- Carries toe load from a prosthetic foot's sole plate back to its ankle spring.
- Origin: floor under the toe; x toward the heel, z up.
- Below: the sole plate, touching as far as about x = 137. The joint comes from (-3, 9.1), just ahead of the toe, follows (38, 0.9), rounded 150 mm, and (97, 9.2), rounded 250 mm, then heads for (158, 22.4).
- Front bolts: two M6 at x = 79.5, y = ±14, with 20 mm washers on a plane at z = 11.2 that rises 9° rearward.
- Spring seat: falls 16° toward the heel through (197.3, 36.7), with two M8 bolts there at y = ±11.5.
- Under those bolts: a nut plate with 11 mm spigots, 2.5 mm high.
- A support block stands on a 17° rise, located by 6 mm pins at x = 172, y = ±12. The rise meets the seat at (183, 40.8).
- Step load: 1,200 N upward at x = 46; the M8 bolts together pull 4.4 kN.
- The two sides of the forefoot must move separately.
- Wet use; 2,000 a year.

Bending grows from the toe to the support block, so the section grows too: about 4.4 mm at the front bolts and 9 mm under the spring. If the keel alone carried the toe load, the bolt section would see 1,200 × 33 / 155 = about 260 MPa, against 1,250 MPa for the carbon-ply laminate.

Pressing in a matched mould forms the curved faces and keeps the long plies running through the rise. Trimming and drilling follow.

A 2 mm slot runs from the toe to beneath the support block, where a 4 mm hole ends it. The forefoot's sides can then bend apart, while the spring seat stays whole.

Recesses 11.1 mm wide and 3 mm deep take the spigots with room for adhesive. The pin holes stop 4 mm deep, so they do not cut through the loaded rear.

The part in build123d (millimetres):

```python
"""Keel."""

import math
from build123d import *

M6_CLEAR = 6.6
M8_CLOSE = 8.4
SLOT_W = 2
RELIEF_D = 4  # hole at the closed end of a plate's slot
SEAT_ANGLE = 16  # the keel's rear, on which the spring sits, falls toward the heel
FORE_ANGLE = 9  # the flat on which the forefoot washers bear
KEEL_TILT = 6  # the keel's edges are cut square to its chord, which rises so much
CREST = (183, 40.8)  # where the keel's rise meets the seat
FORE_BOLT, FORE_BOLT_Y = (79.5, 11.2), 14
KEEL_REAR_T = 9
KEEL_LENGTH = 222
KEEL_CORNER_R = 12
KEEL_SLOT_END = 172
TOE_TOP, TOE_JOINT = 11.2, 9.1
JOINT_LINE = [(38, 0.9, 150), (97, 9.2, 250)]  # where the keel lies on the sole plate
PARTING = (158, 22.4)  # behind it the two plates spread
SOLE_UNDER = [(-3, 7.3, -14), (46, 0, 0), (84, 1.7, 6), (125, 8.6, 12), (159, 13.6, 0), (196, 6.2, -14), (232, 0, 0), (256, 1.8, 7)]  # (x, z, slope)
FOREFOOT_PLAN = [(0, 0), (1.6, 8.8), (9.6, 17.8), (28, 27), (56, 31.6), (88, 31.5), (131, 29.1), (158, 27.2)]
KEEL_PLAN = [(183, 25), (KEEL_LENGTH - KEEL_CORNER_R, 24)]
PACK_FRONT = 155
REAR_BOLT_ALONG, REAR_BOLT_Y = 44, 11.5  # the first along the seat's plane, from where the ankle spring's front face (x = PACK_FRONT) would meet it
DOWEL_D = 6
DOWEL_X = 172
DOWEL_Y = 12
DOWEL_IN_KEEL = 4
SPIGOT_D = 11
SPIGOT_H = 2.5
GLUE_PLAY = 0.1
FLOOR_PLAY = 0.5


def cos(angle):
    return math.cos(math.radians(angle))


def tan(angle):
    return math.tan(math.radians(angle))


def seat_z(x, above=0):
    """Height at x of the keel's seat, or of a plane that lies so far above it."""
    return CREST[1] - (x - CREST[0]) * tan(SEAT_ANGLE) + above / cos(SEAT_ANGLE)


def rise_z(x):
    """Height at x of the keel's straight rise to its crest."""
    return CREST[1] - (CREST[0] - x) * tan(RISE_ANGLE)


def fore_z(x):
    return FORE_BOLT[1] + (x - FORE_BOLT[0]) * tan(FORE_ANGLE)


BEFORE_TOE = SOLE_UNDER[0][0]
PAST_END = KEEL_LENGTH + 5
KEEL_TOP = [(BEFORE_TOE, TOE_TOP, 0), (37, fore_z(37), 180), (96, fore_z(96), 80), (*CREST, 25), (PAST_END, seat_z(PAST_END), 0)]
KEEL_UNDER = [(BEFORE_TOE, TOE_JOINT, 0), *JOINT_LINE, (*PARTING, 80), (181, seat_z(181, -KEEL_REAR_T), 15), (PAST_END, seat_z(PAST_END, -KEEL_REAR_T), 0)]
RISE_ANGLE = math.degrees(math.atan2(CREST[1] - KEEL_TOP[2][1], CREST[0] - KEEL_TOP[2][0]))
CHORD = Plane(Pos(Z=TOE_JOINT) * Rot(Y=-KEEL_TILT))  # the keel's plan lies in it
SEAT = Pos(PACK_FRONT, 0, seat_z(PACK_FRONT)) * Rot(Y=SEAT_ANGLE) * Pos(X=REAR_BOLT_ALONG)  # between the rear bolts
FORE = Pos(FORE_BOLT[0], 0, FORE_BOLT[1]) * Rot(Y=-FORE_ANGLE)  # between the forefoot bolts
RISE = Pos(DOWEL_X, 0, rise_z(DOWEL_X)) * Rot(Y=-RISE_ANGLE)  # between the dowels
REAR_BOLTS = [SEAT * Pos(Y=y) for y in (-REAR_BOLT_Y, REAR_BOLT_Y)]
FORE_BOLTS = [FORE * Pos(Y=y) for y in (-FORE_BOLT_Y, FORE_BOLT_Y)]
DOWELS = [RISE * Pos(Y=y) for y in (-DOWEL_Y, DOWEL_Y)]
REACH = 50  # half the length of a prism that is trimmed afterwards


def profile(corners):
    """A side profile of straights and arcs."""
    with BuildLine(mode=Mode.PRIVATE) as line:
        FilletPolyline([c[:2] for c in corners], radius=[c[2] for c in corners[1:-1]])
    return line.wire()


def section_between(upper, lower):
    with BuildSketch(mode=Mode.PRIVATE) as section:
        with BuildLine():
            add([upper, lower])
            Line(upper @ 0, lower @ 0)
            Line(upper @ 1, lower @ 1)
        make_face()
    return section.sketch


def between(upper, lower):
    """A slab across y between two side profiles."""
    with BuildPart(mode=Mode.PRIVATE) as slab:
        extrude(Plane.XZ * section_between(upper, lower), amount=REACH, both=True)
    return slab.part


def keel_plan():
    with BuildSketch(mode=Mode.PRIVATE) as plan:
        with BuildLine():
            side = Spline(FOREFOOT_PLAN + KEEL_PLAN, tangents=[(0, 1), (1, 0)], tangent_scalars=[1, 1])
            FilletPolyline(side @ 1, (KEEL_LENGTH, (side @ 1).Y), (KEEL_LENGTH, 0), radius=KEEL_CORNER_R - 0.5)
            mirror(about=Plane.XZ)
        make_face()
    return plan.sketch


def slot(open_at, closed_at):
    """A slot up the middle of a plate, which ends in a relief hole."""
    with BuildSketch(mode=Mode.PRIVATE) as cut:
        with Locations(((open_at + closed_at) / 2, 0)):
            Rectangle(abs(closed_at - open_at), SLOT_W)
        with Locations((closed_at, 0)):
            Circle(RELIEF_D / 2)
    return cut.sketch


with BuildPart() as keel:
    add(between(profile(KEEL_TOP), profile(KEEL_UNDER)))
    extrude(CHORD * keel_plan(), amount=REACH, both=True, mode=Mode.INTERSECT)
    extrude(CHORD * slot(BEFORE_TOE, KEEL_SLOT_END), amount=REACH, both=True, mode=Mode.SUBTRACT)
    with Locations(*FORE_BOLTS):
        Hole(M6_CLEAR / 2, REACH)
    with Locations(*(at * Pos(Z=-KEEL_REAR_T) * Rot(X=180) for at in REAR_BOLTS)):
        CounterBoreHole(M8_CLOSE / 2, (SPIGOT_D + GLUE_PLAY) / 2, SPIGOT_H + FLOOR_PLAY, REACH)
    with Locations(*DOWELS):
        Hole((DOWEL_D + GLUE_PLAY) / 2, DOWEL_IN_KEEL)

result = keel.part
```
